Live contact of a 20 A connector: a stranded wire goes in one end, the plug's 5 mm pin in the other. Three per connector, so 75,000 a year. z = 0 is the floor of the rear insulator.

- Rear insulator: pocket 11.2 mm. A key, 4.5 mm from the axis and 2.8 high, must keep the sleeve from turning. A slot a quarter turn clockwise from it, seen from the mouth, gives access to a terminal screw at z 6.
- Front insulator: tube with its end at z 13.2, 11 outside, bore 8.4 there and 7.9 near z 40. It holds the sleeve against a pull of 30 N.
- Wire: 14 to 10 AWG, clamped by an M5 x 8 set screw with a 3.5 mm half dog.
- Steel band round the contact end: 4 wide, 0.3 thick.
- The earth contact's mouth is at z 44.5; this one must make at least 3 mm later.
- The pin's tip stays above z 22. Low heating at 20 A; thousands of insertions.

Good conduction, clean threads and fine slits point to free-cutting C360 brass, turned and nickel-plated. The sleeve is 39.5 mm long, so the earth leads by 5 mm.

The 11 mm body is 13 mm long. Its shoulder meets the front tube, and a flat 1.2 mm deep at its foot lies against the key. The wire bore is 4.3 x 11 mm. The screw's cross hole ends in a flat 2.3 mm beyond the axis, so the dog can press even a thin wire hard against solid metal.

Two crossed slits of 0.6 mm make four fingers, 22.5 mm long. Only a land at the mouth, bored 4.8 mm, touches the pin, and each finger moves 0.1 mm. Behind it the bore is relieved to 5.2 mm, so the grip stays at the mouth. A shallow groove keeps the band in place. The section under the band is about 15 mm², or 1.3 A/mm² at 20 A.

CAD program (FreeCAD, mm):

```python
"""Line sleeve."""

import FreeCAD as App
import Part
from FreeCAD import Vector
from math import radians, tan

PLAY = 0.2
LINE_PIN = 5
LINE_BODY = 11
BODY_L = 13
LINE_L = 39.5
KEY_DEPTH, KEY_H = 1.2, 3  # a flat on each sleeve lies against a key in its pocket
WIRE_BORE = 4.3
WIRE_DEPTH = 11
TERMINAL_D = 5
TERMINAL_PITCH = 0.8
TERMINAL_Z = 6
TAP_PAST = 1.1
ANVIL = 2.3
FINGER_T = 1
FINGER_ROOT = 17
SLIT_W = 0.6
LEAD_IN = 0.4
PINCH, LAND_L, RELIEF, RELIEF_Z = 0.2, 6.5, 0.2, 20  # only the land at the mouth grips the pin
CLIP_W = 4
CLIP_BACK = 6
CLIP_GROOVE = 0.15


def turned(points):
    """The solid of (radius, z) points about Z."""
    wire = Part.makePolygon([Vector(r, 0, z) for r, z in [*points, points[0]]])
    return Part.Face(wire).revolve(Vector(0, 0, 0), Vector(0, 0, 1), 360)


def sleeve_profile(pin, length, body_d):
    """The outside of a sleeve as (radius, z), from its mouth to its wire end."""
    r, body, groove = pin / 2 + FINGER_T, body_d / 2, length - CLIP_BACK
    return [(r - PLAY, length), (r, length - PLAY), (r, groove + CLIP_W + 0.1), (r - CLIP_GROOVE, groove + CLIP_W + 0.1),
            (r - CLIP_GROOVE, groove - 0.1), (r, groove - 0.1), (r, BODY_L), (body - PLAY, BODY_L), (body, BODY_L - PLAY), (body, 0)]


def sleeve_relief(pin, length):
    """The wider stretch of the pin's bore as (radius, z), from its deep end to the land."""
    bore, wide, land = (pin - PINCH) / 2, (pin + RELIEF) / 2, length - LAND_L
    return [(bore, RELIEF_Z), (wide, RELIEF_Z + 1), (wide, land - 1), (bore, land)]


pin = LINE_PIN
length = LINE_L
body = LINE_BODY

bore, point = (pin - PINCH) / 2, tan(radians(20))
contact = turned([*sleeve_profile(pin, length, body), (WIRE_BORE / 2 + LEAD_IN, 0), (WIRE_BORE / 2, LEAD_IN), (WIRE_BORE / 2, WIRE_DEPTH),
                  (0, WIRE_DEPTH + WIRE_BORE / 2 * point), (0, FINGER_ROOT - 1 - bore * point), (bore, FINGER_ROOT - 1),
                  *sleeve_relief(pin, length), (bore, length - LEAD_IN), (bore + LEAD_IN, length)])
for x, y in ((body, SLIT_W), (SLIT_W, body)):
    contact = contact.cut(Part.makeBox(x, y, length, Vector(-x / 2, -y / 2, FINGER_ROOT)))
for d, past in ((TERMINAL_D, TAP_PAST), (TERMINAL_D - TERMINAL_PITCH, ANVIL)):
    contact = contact.cut(Part.makeCylinder(d / 2, body, Vector(-past, 0, TERMINAL_Z), Vector(1, 0, 0)))
contact = contact.cut(Part.makeBox(body, 2 * KEY_DEPTH, KEY_H, Vector(-body / 2, body / 2 - KEY_DEPTH, 0)))

result = contact.removeSplitter()
Part.show(result)
```
